- Function: takes a robot's wrist-bend drive from a mitre gear to a toothed-belt pulley.
- From the gear's apex outward, these sit on it without gaps: gear, bore 17, 38 to 56 mm; bearing 17 x 35 x 10, 56 to 66; sleeve, 66 to 82; bearing, 82 to 92; pulley, bore 17, 92 to 106.
- Gear and pulley have 5 mm keyways. The bearings' inner rings are a light press fit.
- The whole stack must be clamped from the ends, with M6 screws and washers.
- Torque: 7 N m steady, 16.4 N m peak, reversing, at up to 1,700 rpm.
- Side forces at peak: 460 N at 38 mm from the gear, 640 N at 103 mm from the belt.
- Half of it runs in grease, half in a dry covered room.
- 400 a year.

Everything on this shaft has a 17 mm bore, and the end screws hold the stack together. So no shoulder is needed: it is one plain cylinder of 17.01 mm, ground over its whole length. That gives the bearings their light press.

It runs from 38.5 to 105.5 mm, 67 mm in all, and stops 0.5 mm short of the stack at each end. The washers then bear on gear and pulley. Each end has an M6 thread, 16 mm deep.

Stress is low. Torsion at peak is 17 MPa, and bending is 460 N x 23 mm on 17 mm, or 22 MPa, before belt pretension. The keys work harder. Each is 5 x 5 x 12 mm, and 16.4 N m presses its straight flank with about 138 MPa in gear or pulley and 92 MPa in the shaft. 42CrMo4 takes that with ample margin.

The bar is cut, turned with an allowance and tapped at both ends, and ground centreless to 17.01 mm; then the two key seats are milled.

CAD program (OpenSCAD, mm):

```openscad
// J5 cross shaft.

$fn = 96;

SHAFT_LEAD = 0.5;  // lead-in chamfers
SNUG = 0.01;  // on the diameter of a pressed bearing ring
TIGHT = 0.02;  // on the width of a key seat

// DIN 6885 key for a 17 shaft
key_w = 5;
key_h = 5;
key_sunk = 3;

mitre_face = 38;  // from the apex
pulley_seat = 14;
SIDE = 92;
PULLEY_END = SIDE + pulley_seat - 0.5;

shaft_d = 17;
shaft_start = mitre_face + 0.5;
keys = [[mitre_face + 3, mitre_face + 15], [SIDE + 0.5, SIDE + 12.5]];

// M6 in both ends
tap_d = 6;
tap_pitch = 1;
tap_depth = 16;
core_depth = tap_depth + 3 * tap_pitch;  // how deep a tapped hole is drilled


// A turned piece from z0 to z1 with a lead-in on each outer corner.
module turn(d, z0, z1, lead) {
    rotate_extrude()
        polygon([
            [0, z0],
            [d / 2 - lead, z0],
            [d / 2, z0 + lead],
            [d / 2, z1 - lead],
            [d / 2 - lead, z1],
            [0, z1]
        ]);
}

// A tapped hole that goes down from z = 0.
module drill() {
    over = 3;
    translate([0, 0, -tap_depth])
        cylinder(d = tap_d, h = tap_depth + over);
    translate([0, 0, -core_depth])
        cylinder(d = tap_d - tap_pitch, h = core_depth + over / 2);
}

// A round-ended key seat along z on the +x side of a shaft, a P9 fit.
module key_slot(d, span) {
    w = key_w - TIGHT;
    hull()
        for (z = [span[0] + w / 2, span[1] - w / 2])
            translate([d / 2 - key_sunk, 0, z])
                rotate([0, 90, 0])
                    cylinder(d = w, h = key_h);
}


difference() {
    turn(shaft_d + SNUG, shaft_start, PULLEY_END, SHAFT_LEAD);

    for (span = keys)
        key_slot(shaft_d, span);

    translate([0, 0, shaft_start])
        mirror([0, 0, 1])
            drill();
    translate([0, 0, PULLEY_END])
        drill();
}
```
